The flat body of our vacuum gate valve consists of two 304 halves, vacuum-brazed together. Its moving works hang from a bonnet and are drawn out at the top for service. We need the piece between body and bonnet, with a joint that our own people can open and reseal with a standard O-ring.

From the centre of the body's top:
- The body is 156 x 36 outside, with 1.5 mm chamfers on its outer edges. The room in it is 140 x 26.5, and the works fill it.
- The bonnet is 176 x 74, with M6 threads at 78 lengthways and 28.25 across.
- An air cylinder stands on the bonnet. Its four M8 threads, 28.25 out both ways, are reached through the bonnet.

At 5.5 bar the 63 mm cylinder pulls away from the body with 0.55 x 3117 = 1.7 kN. Inside is 1e-4 Pa. Quantity: 30 a year.

The body's top is too narrow for a bolted seal, so the neck widens it to the bonnet's 176 x 74. It is milled from 304 flat bar and brazed to the body in the same heat as the halves. Seal face and groove are cut afterwards, because the furnace can distort them.

The opening is 146 x 28, a little larger than the room, so the works meet no step on their way out.

All screws enter from below, outside the body: four M6 hold the bonnet, and four M8 reach through it to the cylinder. The cylinder's pull thus goes straight into the neck. At 9 thick, with 7.1 left under the groove, it bends with 850 N x 11 / (56.5 x 7.1² / 6) = 20 MPa.

The groove runs round a 156 x 38 path with 9 mm corners, 372 long, which is the length of a standard 116 x 2.5 O-ring. Its 1.9 depth squeezes the cord by a quarter.

CAD program (build123d, mm):

```python
"""Gate neck."""

from build123d import *

CUT = Mode.SUBTRACT
SIDES = (-1, 1)
CLEAR = {3: 3.4, 4: 4.5, 5: 5.5, 6: 6.6, 8: 9}
GROOVE_WIDE, GROOVE_DEEP = 1.3, 0.75  # of an O-ring's cord
GATE_W = 156
GATE_NECK = 238
GATE_JOINT = 247
BONNET, NECK_OPENING, NECK_SEAL, NECK_CORD = (176, 74, 4), (146, 28, 5), (156, 38, 9), 2.5
CYLINDER_HOLES = 56.5
CYLINDER_THREAD = 8


def grid(w, h, x=0, y=0):
    return [(x + a * w / 2, y + b * h / 2) for a in SIDES for b in SIDES]


def boss(d, z0, z1, points=((0, 0),), mode=Mode.ADD):
    with Locations(*[(x, y, (z0 + z1) / 2) for x, y in points]):
        Cylinder(d / 2, abs(z1 - z0), mode=mode)


def holes(d, z0, z1, points=((0, 0),)):
    boss(d, z0, z1, points, CUT)


def slab(w, h, r, z0, z1, points=((0, 0),), mode=Mode.ADD, plane=Plane.XY):
    with BuildSketch(plane.offset(z0)) as outline:
        with Locations(*points):
            RectangleRounded(w, h, r) if r else Rectangle(w, h)
    extrude(outline.sketch, z1 - z0, mode=mode)


NECK_SCREWS, CYLINDER_SCREWS = grid(GATE_W, CYLINDER_HOLES), grid(CYLINDER_HOLES, CYLINDER_HOLES)

t, (w, h, r), wide = GATE_JOINT - GATE_NECK, NECK_SEAL, GROOVE_WIDE * NECK_CORD
with BuildPart() as neck:
    slab(*BONNET, 0, t)
    slab(w + wide, h + wide, r + wide / 2, t - GROOVE_DEEP * NECK_CORD, t, mode=CUT)
    slab(w - wide, h - wide, r - wide / 2, 0, t)
    slab(*NECK_OPENING, 0, t, mode=CUT)
    holes(CLEAR[6], 0, t, NECK_SCREWS)
    holes(CLEAR[CYLINDER_THREAD], 0, t, CYLINDER_SCREWS)

result = neck.part
```
